If the one-way bearing of a fishing reel slips, this catch must stop the crank from turning back. In normal winding it has to stay off the ratchet, silently. Coordinates are in mm from the ratchet's axis.

- Ratchet: hardened, 1.4 thick, 14 teeth, root radius 11.4, tip radius 12.5. The tooth to be caught has its radial face on the +x axis and pushes toward -y.
- Pivot: a 2.9 pin at (13.1, -10.9).
- A bronze strip, 0.2 thick and 5 wide, is folded round the catch 3 mm behind the pivot, away from the ratchet. Its two leaves pinch the ratchet's faces and must swing the catch in and out.
- Outward, the catch may stop on the cover's wall, radius 30.2 about (-12.1, -8.5).
- Torque to hold: 6.9 N m.
- Light grease, salt air, 20,000 a year.

At a contact radius of 12 mm, 6.9 N m is about 575 N. The tip overlaps the tooth by 1 mm and is 1.2 mm thick, so the pressure is about 480 MPa. That calls for hardened steel: 420 stainless, pierced, blanked, and hardened to 50 HRC.

The tooth pushes about 1 mm to the ratchet's side of the pivot, which turns the dog further in, so load cannot throw it out. The arm is about 4.5 mm wide near its tip and works mostly in compression.

The thickness serves the spring. The leaves lie on a 1.2 mm dog and have to spread 0.1 mm each over the 1.4 mm ratchet, which gives the pinch that moves it. A flat on the round hub, 3 mm from the pivot, seats the fold, so dog and spring swing together.

Swung out by 7 degrees, the tip clears the teeth by 0.3 mm, and the arm's back corner rests on the cover's wall. The 3.1 mm bore runs free on the pin.

CAD program (CadQuery, mm):

```python
"""Dog, drawn swung in. The origin is the pivot, which lies at (13.1, -10.9) from the ratchet's axis; x and y run as in the brief."""

import cadquery as cq

DOG_T = 1.2
DOG_BORE = 3.1


def flatted(diameter, across, thickness):
    """A round plate with one flat, toward -y."""
    keep = (
        cq.Workplane("XY")
        .box(diameter + 1, diameter + 1, thickness, centered=(True, False, False))
        .translate((0, -across / 2, 0))
    )
    return cq.Workplane("XY").circle(diameter / 2).extrude(thickness).intersect(keep)


LEAF_BACK = 3
LEAF_TURN = 140

arm = (
    cq.Workplane("XY")
    .polyline([(3.5, 0.8), (3, 9.6), (0, 10.6), (-1.6, 10.6), (-1, 2)])  # its heel stops on the cover's wall
    .close()
    .extrude(DOG_T)
)
bore = cq.Workplane("XY").circle(DOG_BORE / 2).extrude(DOG_T)

dog = (
    flatted(7.2, 2 * LEAF_BACK, DOG_T)
    .rotate((0, 0, 0), (0, 0, 1), LEAF_TURN - 90)
    .union(arm)
    .cut(bore)
)

result = dog
```
